- Carries one drive wheel of a 25 kg robot and turns it from a gearhead. Distances run outward from the gearhead's face.
- Gearhead shaft: 12 mm across, ends at 21 mm, with a 4 mm key from 9.5 to 19.5 mm. The gearhead's mounting plate ends at 8 mm.
- Two 6001 bearings (12 x 28 x 8 mm, inner ring 17.1 mm across), from 28 to 44 mm, in a 28 mm bore. A circlip 24 mm inside lies just before them.
- A loose spacer, 16 mm outside, 12.1 mm inside and 3.5 mm long, fills the gap from the outer bearing to the hub.
- Wheel hub: 12 mm bore from 47.5 to 62 mm, with a keyway for a 4 x 4 x 10 mm key centred at 53 mm. The wheel must slide off outward.
- Torque: 1.4 N m, 4.5 at peak. Wheel load: 82 N, up to 63 mm out.
- Fifteen a year.

Plugging the gearhead's shaft straight into the axle saves the length of a coupling. The inner end is therefore a 22 mm sleeve, bored 12.05 mm and 13.5 mm deep, with a slot for the key. The axle is turned from C45 steel, 50 mm long.

A 16 mm collar follows. It is smaller than the bearing's inner ring, so it touches only that ring, and it passes the circlip with 4 mm to spare.

The bearing seat is 12.01 mm, a light press. Beyond it the shaft drops to 11.98 mm, so that the hub slides on and off by hand. The axle ends 3 mm inside the hub's outer face. A screw in its M5 end thread can then pull hub, spacer and inner rings against the collar.

Stress is low: at the hub's keyway about 9.5 mm of shaft is left, bored 5 mm for the end thread, and 4.5 N m gives it 29 MPa. On the hub's key it is 750 N, or 50 MPa over the 6 mm straight part of its seat.

CAD program (FreeCAD, mm):

```python
"""Axle. Its end screw clamps hub, spacer and both inner rings against the collar.
Z runs outward from the axle's inner end, which lies 9 mm out from the gearhead's face.
AXLE_END and the constants in _AT count from the robot's middle, where that face is at 125 mm."""

import FreeCAD as App
import Part
from FreeCAD import Vector

PITCH = {3: 0.5, 4: 0.7, 5: 0.8, 6: 1.0}  # ISO metric coarse
LEAD = 0.5
WHEEL_AT = 178
KEY_W = 4
KEY_L = 10
KEY_SEAT = 3.5
GEAR_AT = 125
FLANGE_T = 6
HOUSING_L = 26
NOSE_L = 14
LIP_T = 2
HOUSING_AT = GEAR_AT + FLANGE_T
AXLE_D = 12
BEARING_W = 8
BEARING_AT = HOUSING_AT + HOUSING_L + NOSE_L - LIP_T - 2 * BEARING_W
AXLE_AT, AXLE_END, COLLAR_D, AXLE_THREAD = 134, WHEEL_AT + 6, 16, 12
AXLE_SEAT, AXLE_SLIP = AXLE_D + 0.01, AXLE_D - 0.02  # m5 under the bearings; spacer and hub slide on
QUILL_D, QUILL_L, QUILL_BORE, QUILL_DEPTH = 22, 16, AXLE_D + 0.05, 13.5  # the axle's hollow end takes the gearhead's keyed shaft
SPACER_AT = BEARING_AT + 2 * BEARING_W
HUB_KEY_AT = WHEEL_AT
ON_TOP = Vector(0, 1, 0)  # the side of both keys


def half_section(*points):
    """A turned piece's section, as (radius, z)."""
    corners = [Vector(x, 0, z) for x, z in points]
    return Part.Face(Part.makePolygon(corners + corners[:1]))


def drill(shape, places, d, depth):
    """Holes that go down -Z from each place."""
    for place in places:
        shape = shape.cut(Part.makeCylinder(d / 2, depth, place, Vector(0, 0, -1)))
    return shape


def tap(shape, places, d, depth):
    """Blind threads, drilled three pitches deeper."""
    shape = drill(shape, places, d, depth)
    return drill(shape, places, d - PITCH[d], depth + 3 * PITCH[d])


def key_outline(z, overall):
    w, h = KEY_W / 2, overall / 2
    low, high = z - h + w, z + h - w
    a, b = Vector(-w, KEY_SEAT, low), Vector(w, KEY_SEAT, low)
    c, d = Vector(w, KEY_SEAT, high), Vector(-w, KEY_SEAT, high)
    return Part.Face(Part.Wire([
        Part.Arc(a, Vector(0, KEY_SEAT, z - h), b).toShape(),
        Part.LineSegment(b, c).toShape(),
        Part.Arc(c, Vector(0, KEY_SEAT, z + h), d).toShape(),
        Part.LineSegment(d, a).toShape(),
    ]))


r, slip, bore, length = AXLE_SEAT / 2, AXLE_SLIP / 2, QUILL_BORE / 2, AXLE_END - AXLE_AT
seat, spacer = BEARING_AT - AXLE_AT, SPACER_AT - AXLE_AT
part = half_section(
    (0, QUILL_DEPTH), (bore, QUILL_DEPTH), (bore, LEAD), (bore + LEAD, 0), (QUILL_D / 2, 0), (QUILL_D / 2, QUILL_L), (COLLAR_D / 2, QUILL_L), (COLLAR_D / 2, seat),
    (r, seat), (r, spacer), (slip, spacer), (slip, length - LEAD), (slip - LEAD, length), (0, length)).revolve(Vector(0, 0, 0), Vector(0, 0, 1), 360)
part = part.cut(key_outline(0, 2 * (QUILL_DEPTH - 1)).extrude(ON_TOP * (QUILL_D / 2)))
part = part.cut(key_outline(HUB_KEY_AT - AXLE_AT, KEY_L).extrude(ON_TOP * KEY_W))
part = tap(part, [Vector(0, 0, length)], 5, AXLE_THREAD)

result = part.removeSplitter()
Part.show(result)
```
